Two carbon brushes in a mains motor have to be reached for replacement, but only with a tool. Each needs a cover over its holder, so 16,000 covers a year.

The cover stands on a flat pad on the plastic housing, 32 mm wide and 42 mm long along the motor. Take the pad's centre and surface as datum.

- The brush holder's square flange, 26 x 26 mm, is centred 5 mm to the rear.
- The holder's 16 mm cap is the highest point, 4.8 mm above the pad.
- A plastic post 7 mm across stands 14 mm forward of the centre. Its top is 3.3 mm above the pad, with a 2.4 mm hole for a thread-forming screw.

The parts underneath carry 220 V. Outside there are slurry, knocks and gloved hands.

This is a second barrier over live parts, so it is a closed cup of flame-retardant PA6-GF30, injection moulded and parted at the rim.

The outline follows the pad at 32 x 42 mm. A wall of 2 mm at the rim leaves 28 x 38 mm inside, which gives the holder's flange about 0.9 mm on each side and at the rear. The cover is 7.3 mm high with a 2 mm roof, so the ceiling clears the holder's cap by 0.5 mm.

One 2.9 mm screw holds it, and a tool is needed to open it. Inside, a 9 mm boss comes down to meet the housing's post, so tightening the screw doesn't bend the roof. The head sits in a shallow 6.2 mm recess.

A web 5 mm wide and as deep as the boss joins it to the front wall. Without the web, the boss would stand 0.43 mm from the wall at its lower end and 0.26 mm at the ceiling, so the mould's core would need a blade of steel that thin and 2 mm high, which would soon break. With it, the steel on either side is at least 1 mm thick.

The sides lean in by 5 degrees and the top edge is rounded by 0.8 mm, which sheds knocks and frees the mould.

CAD program (CadQuery, mm):

```python
"""Brush cover."""

from math import radians, tan
import cadquery as cq

LID_MID = 130
LID_W = 32
LID_L = 42
LID_H = 7.3
LID_SCREW = 116


def post(d, z0, z1, draft=0):
    """A boss or hole at the screw, d across at z0, that narrows toward z1 by its draft."""
    h = abs(z1 - z0)
    return cq.Solid.makeCone(
        d / 2,
        d / 2 - h * tan(radians(draft)),
        h,
        cq.Vector(0, LID_MID - LID_SCREW, z0),
        cq.Vector(0, 0, 1 if z1 > z0 else -1),
    )


def pad(w, h, z0, z1, draft, r):
    """A block or pocket, w by h at z0 with corners r, that narrows toward z1 by its draft."""
    less = 2 * abs(z1 - z0) * tan(radians(draft))
    start = cq.Sketch().rect(w, h).vertices().fillet(r)
    end = cq.Sketch().rect(w - less, h - less).vertices().fillet(r)
    return (
        cq.Workplane("XY")
        .placeSketch(
            start.moved(cq.Location(cq.Vector(0, 0, z0))),
            end.moved(cq.Location(cq.Vector(0, 0, z1))),
        )
        .loft(ruled=True)
    )


# Joins the boss to the front wall, so that the mould's core has no thin blade between them
web = pad(5, 4, LID_H - 4, LID_H - 1, -1, 0.5).translate(
    (0, LID_MID - LID_SCREW + 4, 0)
)

screw_hole = (
    cq.Workplane("XY", origin=(0, LID_MID - LID_SCREW, 0))
    .circle(3.2 / 2)
    .extrude(LID_H)
)

result = (
    pad(LID_W, LID_L, 0, LID_H, 5, 2)
    .faces(">Z")
    .edges()
    .fillet(0.8)
    .cut(pad(LID_W - 4, LID_L - 4, 0, LID_H - 2, 3, 1))
    .union(post(9, LID_H - 1, LID_H - 4, 2))
    .union(web)
    .cut(post(6.2, LID_H, LID_H - 1.5, 2))
    .cut(screw_hole)
)
```
